The column of our paint machine has aluminium posts with open T-slots down their sides. Overspray would fill them, so each side slot needs a closure that a fitter can push in by hand.

The slot is 10 mm wide at the post's face. Its lips are 4.5 mm thick; behind them it opens to 20 mm wide and is 13.5 mm deep overall. It runs 2,666 mm between the base and the head plate. A cover at the foot passes 1.5 mm off the post's face. The closure carries no load, but sees solvent mist and wiping. Six slots a machine makes 900 a year.

The slot itself can hold the strip, so it needs no screws or glue. I extrude it in polypropylene, which flexes enough to snap in and withstands solvent mist and wiping; at 900 long strips a year a simple die is worth having. PVC would snap in too, but it doesn't stand the solvent: the ketones, esters and aromatics in common paint thinners swell and soften it.

A cap 13 mm wide covers the 10 mm opening by 1.5 mm on each side. It is 1 mm thick, which leaves 0.5 mm under the cover at the foot. Two legs, 1 mm thick at the neck, reach 6.5 mm into the slot. Their barbs measure 10.8 mm across and catch 0.4 mm behind each lip, with 0.1 mm of play. The tips narrow to 9.1 mm, so they find the slot and squeeze together as the strip is pressed home.

The length is 2,665 mm, which leaves 0.5 mm at each end.

The model, in CadQuery:

```python
"""Side strip, extruded in polypropylene; paint thinners soften PVC."""

import cadquery as cq

BASE_TOP = 72
SLOT_W = 10
SLOT_LIP = 4.5
COLUMN_TOP = 2738
POST_L = COLUMN_TOP - BASE_TOP
STRIP_W, STRIP_T = 13, 1


def strip_section():
    """A cap on the post's face (y = 0), and two barbed legs in the slot."""
    leg = SLOT_W / 2 - 0.05
    half = [(leg - 1, 0), (leg - 1, -6.5), (leg - 0.4, -6.5), (leg + 0.45, -SLOT_LIP - 0.1), (leg, -SLOT_LIP - 0.1), (leg, 0), (STRIP_W / 2, 0), (STRIP_W / 2, STRIP_T)]
    return half + [(-u, v) for u, v in half[::-1]]


length = POST_L - 1

result = cq.Workplane("XY").polyline(strip_section()).close().extrude(length)
```
